This end piece bolts a 750 W servo motor to its machine and holds the front shaft bearing. Measure from the mounting face, rearward positive, y up. The machine has a 70 H7 register for a pilot 3 mm high, and four M6 screws on a 90 mm circle at 45°, in an 80 mm square. A 47 × 14 mm bearing starts at −1.5 mm; its inner ring, 28.6 mm outside, must be reachable from the front. At 8 mm a housing tube butts on, with a 74 mm bore, four M4 screws at (−22, 36) and its quarter turns, and a 3 mm dowel at (20.3, 36.3) standing out 3 mm. The windings' formers start at 16 mm, and three pegs at radius 33.5 mm reach forward to 12.7 mm. The bearing brings 470 N radially and 195 N forward; the motor's reaction is 7.16 N m. It runs warm and is hosed down, to IP65 but for the shaft's opening; 20,000 are needed yearly.

Register, bearing seat and tube spigot must share one axis, so one piece carries all three. At 20,000 a year I die cast it in A380 and turn only the fits and faces. The seat is 46.98 mm, for a shrunk and bonded ring. Aluminium outgrows steel, so a groove with a 15° flank takes a bevelled circlip that wedges the bearing against a 1.5 mm lip. The lip's 41 mm bore lets a sleeve press on the inner ring.

The plate is 8 mm thick. Curved pockets in the pilot and shallow bays between eight ribs behind it thin the heavy sections to about 3.5 mm, which helps the casting. The hub ends at 15.5 mm, short of the windings, and the recess round it clears the pegs. The spigot carries an O-ring groove. The M4 holes lie outside that seal, so they may run through. The dowel's hole is 3.2 mm, since the spigot already centres.

The model, in CadQuery:

```python
"""Front flange."""

import math
import cadquery as cq

SIDE = 80
HALF = SIDE / 2
FLANGE_T, FLANGE_CORNER, FLANGE_BLEND = 8, 3.5, 2
TIE_AT = (-22, 36)
DOWEL_AT = (20.3, 36.3)
DOWEL_OUT = 3
DOWEL_HOLE = 3.2
LEAD_IN, SPIGOT_PLAY = 0.5, 0.03
STOCK = 0.5  # on the machined faces of castings
SHORT_DRAFT = 1.5
GLAND_W = 1.5
GLAND_DEPTH = 0.78
GLAND_LAND = 1
PILOT_D, PILOT_H = 69.99, 3
BOLT_CIRCLE, BOLT_HOLE = 90, 6.5
POCKET_R, POCKET_W, POCKET_FLOOR, POCKET_ARC = 29.75, 4.5, 4.5, 70
FRONT_SPIGOT_L, FRONT_HUB_R, FRONT_HUB_END, FRONT_RECESS_R, LIP_BORE = 4.5, 27, 15.5, 34.5, 41  # the hub stays clear of the end turns, and the recess of the former's pegs
FRONT_RIB_H, FRONT_RIBS, BAY_ARC = 2.5, 8, 32
FRONT_BEARING, FRONT_BEARING_AT = (20, 47, 14, 28.6), -1.5
FRONT_BEARING_END = FRONT_BEARING_AT + FRONT_BEARING[2]
FRONT_SEAT_D = FRONT_BEARING[1] - 0.02  # N7: the outer ring is shrunk in and bonded
BORE_RING_T = 1.75
BORE_BEVEL = 15
BORE_GROOVE_D = 50.2
BORE_GROOVE_AT = FRONT_BEARING_END - 0.3
STATOR_D = 74


def turned(point, degrees):
    """The point, turned about the axis; a third figure (a corner's radius) is kept."""
    c, s = math.cos(math.radians(degrees)), math.sin(math.radians(degrees))
    return (point[0] * c - point[1] * s, point[0] * s + point[1] * c, *point[2:])


def fourfold(*points):
    return [turned(p, 90 * k) for k in range(4) for p in points]


def lean(height, degrees):
    return height * math.tan(math.radians(degrees))


def outline(corners):
    """A sketch through corners (x, y) or (x, y, radius)."""
    sketch = cq.Sketch().polygon([c[:2] for c in [*corners, corners[0]]])
    for x, y, radius in (c for c in corners if len(c) > 2):
        sketch = sketch.vertices(cq.selectors.NearestToPointSelector((x, y, 0))).fillet(radius).reset()
    return sketch


def section(corners):
    """Half a section (radius, z), to be revolved about z."""
    return cq.Workplane("XZ").placeSketch(outline(corners))


def spigot(d, root, length):
    """Half section of a spigot from its root to its end, with the O-ring's groove and a lead-in."""
    r, groove, end = (d - SPIGOT_PLAY) / 2, root + GLAND_LAND, root + length
    floor = d / 2 - GLAND_DEPTH
    return [(r, root), (r, groove), (floor, groove), (floor, groove + GLAND_W), (r, groove + GLAND_W), (r, end - LEAD_IN), (r - LEAD_IN, end)]


def pockets(count, first, arc, r, width, z, floor, draft, blend):
    """Curved pockets round the axis, open at z and narrowing to a blended floor."""
    wide = width / 2
    narrow = wide - lean(abs(floor - z), draft)
    middle = section([(r - wide, z), (r - narrow, floor, blend), (r + narrow, floor, blend), (r + wide, z)]).revolve(arc)
    end = section([(0, z), (0, floor), (narrow, floor, blend), (wide, z)]).revolve(180)
    pocket = (
        middle
        .union(end.rotate((0, 0, 0), (0, 0, 1), 180).translate((r, 0, 0)))
        .union(end.translate((r, 0, 0)).rotate((0, 0, 0), (0, 0, 1), arc))
    )
    tools = cq.Workplane("XY")
    for k in range(count):
        tools = tools.add(pocket.rotate((0, 0, 0), (0, 0, 1), first + 360 / count * k - arc / 2))
    return tools


def flange_casting():
    seat, front, spigot_end, hub_end = FRONT_BEARING[1] / 2 - STOCK, -PILOT_H - STOCK, FLANGE_T + FRONT_SPIGOT_L + STOCK, FRONT_HUB_END + STOCK
    pilot, outer, lip, ribs = PILOT_D / 2 + STOCK, STATOR_D / 2 + STOCK, LIP_BORE / 2 - STOCK, FLANGE_T + FRONT_RIB_H
    casting = (
        cq.Workplane("XY", origin=(0, 0, -STOCK))
        .placeSketch(outline(fourfold((HALF, HALF - FLANGE_CORNER, FLANGE_BLEND), (HALF - FLANGE_CORNER, HALF, FLANGE_BLEND))))
        .extrude(FLANGE_T + 2 * STOCK, taper=SHORT_DRAFT)
    )
    # Pilot, spigot and the cored bearing hub
    hub = section([
        (0, front), (pilot - 0.2, front), (pilot, -STOCK, 0.8), (outer + 1.2, -STOCK), (outer + 1.2, FLANGE_T + STOCK), (outer, FLANGE_T + STOCK, 0.8),
        (outer - 0.2, spigot_end), (FRONT_RECESS_R + 0.2, spigot_end), (FRONT_RECESS_R, ribs, 0.8), (FRONT_HUB_R, ribs, 0.8), (FRONT_HUB_R - 0.4, hub_end),
        (0, hub_end)]).revolve()
    core = section([
        (0, front), (lip + 0.2, front), (lip, FRONT_BEARING_AT + STOCK), (seat - 0.6, FRONT_BEARING_AT + STOCK, 0.8),
        (seat + 0.15, hub_end), (0, hub_end)]).revolve()
    # Pockets in the pilot, and bays between the ribs inside
    pilot_pockets = pockets(4, 0, POCKET_ARC, POCKET_R, POCKET_W, front, POCKET_FLOOR, 3.5, 0.8)
    bays = pockets(FRONT_RIBS, 0, BAY_ARC, (FRONT_HUB_R + FRONT_RECESS_R) / 2, POCKET_W, ribs, FLANGE_T, 6, 0.8)
    return casting.union(hub).cut(core).cut(pilot_pockets).cut(bays)


def bevel(r):
    """Where the bevel of the bore's circlip, and of its groove, passes that radius."""
    return r, FRONT_BEARING_END + BORE_RING_T - lean(r - FRONT_SEAT_D / 2, BORE_BEVEL)


def blind_hole(d, depth):
    """Below z = 0, with the drill's point."""
    return section([(0, 0), (d / 2, 0), (d / 2, -depth), (0, -depth - lean(d / 2, 31))]).revolve()


seat, groove = FRONT_SEAT_D / 2, BORE_GROOVE_D / 2
# Turned: pilot, mounting face, spigot, bearing seat and the retaining ring's groove
turning = section([
    (LIP_BORE / 2, -PILOT_H), (PILOT_D / 2 - LEAD_IN, -PILOT_H), (PILOT_D / 2, LEAD_IN - PILOT_H), (PILOT_D / 2, 0), (SIDE, 0), (SIDE, FLANGE_T),
    *spigot(STATOR_D, FLANGE_T, FRONT_SPIGOT_L), (POCKET_R, FLANGE_T + FRONT_SPIGOT_L), (POCKET_R, FRONT_HUB_END),
    (seat + LEAD_IN, FRONT_HUB_END), (seat, FRONT_HUB_END - LEAD_IN), bevel(seat), bevel(groove), (groove, BORE_GROOVE_AT), (seat, BORE_GROOVE_AT),
    (seat, FRONT_BEARING_AT), (LIP_BORE / 2, FRONT_BEARING_AT)]).revolve()

flange = (
    flange_casting()
    .intersect(turning)
    .copyWorkplane(cq.Workplane("XY", origin=(0, 0, FLANGE_T)))
    .polarArray(BOLT_CIRCLE / 2, 45, 360, 4)
    .hole(BOLT_HOLE)
    .pushPoints(fourfold(TIE_AT))
    .hole(4)  # M4
    .cut(blind_hole(DOWEL_HOLE, DOWEL_OUT + 1).translate((*DOWEL_AT, FLANGE_T)))
)

result = flange
```
